A welding robot carries its wire feeder on top of the elbow. This part stands between the two. Datum: the elbow joint's axis; heights count up from it, lengths forward.
- Below: a flat pad on the aluminium housing, 100 mm high, from 8 mm behind the axis to 140 mm ahead and 84 mm wide. It can be tapped M8.
- Above: the feeder's 8 mm base plate. The feeder's door overhangs to one side, its lower edge 9 mm above the plate's underside.
- Under that door a stop lug on the lower arm sweeps a circle of 129.5 mm radius round the axis. It must pass freely.
- Loads: feeder 100 N down; torch cable 100 N down at 469 mm ahead; welding bundle 150 N sideways at 384 mm behind and 268 mm high.
- Every gram loads the shoulder drive.
- 400 a year.

The lug sets the height. The door's edge lies at 100 + h + 9 mm and must clear 129.5, so anything under about 21 mm would touch. I take 30 mm, which leaves some 9 mm for a bent door or a loose cable.

It is one milled block of aluminium plate, 160 by 100 mm, that covers the whole pad and stands up to 8 mm past its edges. Four M8 screws on 110 by 56 mm run from the feeder's plate through 9 mm holes into the housing, so one set of screws clamps all three pieces. The worst load is the bundle's sideways pull: 150 N × 0.45 m = 68 N m of twist about the screws' middle. At their 62 mm radius that is about 270 N each, which clamping friction holds.

The middle carries nothing, so a window of 82 by 76 mm takes out 0.5 kg and leaves about 0.8. Bottom and top stay plain faces, and bare, since paint between clamped faces creeps and slackens the screws. The rest of the part is painted.

The part in FreeCAD (millimetres):

```python
"""Feeder riser. z = 0 is its underside, 100 above the elbow joint's axis; x counts forward from that axis."""

import FreeCAD as App
import Part
from FreeCAD import Vector

CLEARANCE = {3: 3.4, 4: 4.5, 5: 5.5, 6: 6.6, 8: 9, 10: 11, 16: 18}


def grid(us, vs):
    return [(u, v) for u in us for v in vs]


def both(size, centre=0):
    return centre - size, centre + size


RISER_X = (-16, 144)
RISER_SCREWS = grid((12, 122), both(28))


def oblong(us, vs, r, height):
    """A block drawn up from z = 0, with rounded upright edges."""
    block = Part.makeBox(us[1] - us[0], vs[1] - vs[0], height, Vector(us[0], vs[0], 0))
    return block.makeFillet(r, [e for e in block.Edges if e.BoundBox.ZLength > height / 2])


RISER_H = 30
RISER_OUTLINE = oblong(RISER_X, both(50), 8, RISER_H)
RISER_WINDOW = oblong((RISER_SCREWS[0][0] + 14, RISER_SCREWS[-1][0] - 14), both(38), 12, RISER_H)
RISER_HOLES = [Part.makeCylinder(CLEARANCE[8] / 2, RISER_H, Vector(x, y, 0)) for x, y in RISER_SCREWS]

result = RISER_OUTLINE.cut([RISER_WINDOW] + RISER_HOLES)
Part.show(result)
```
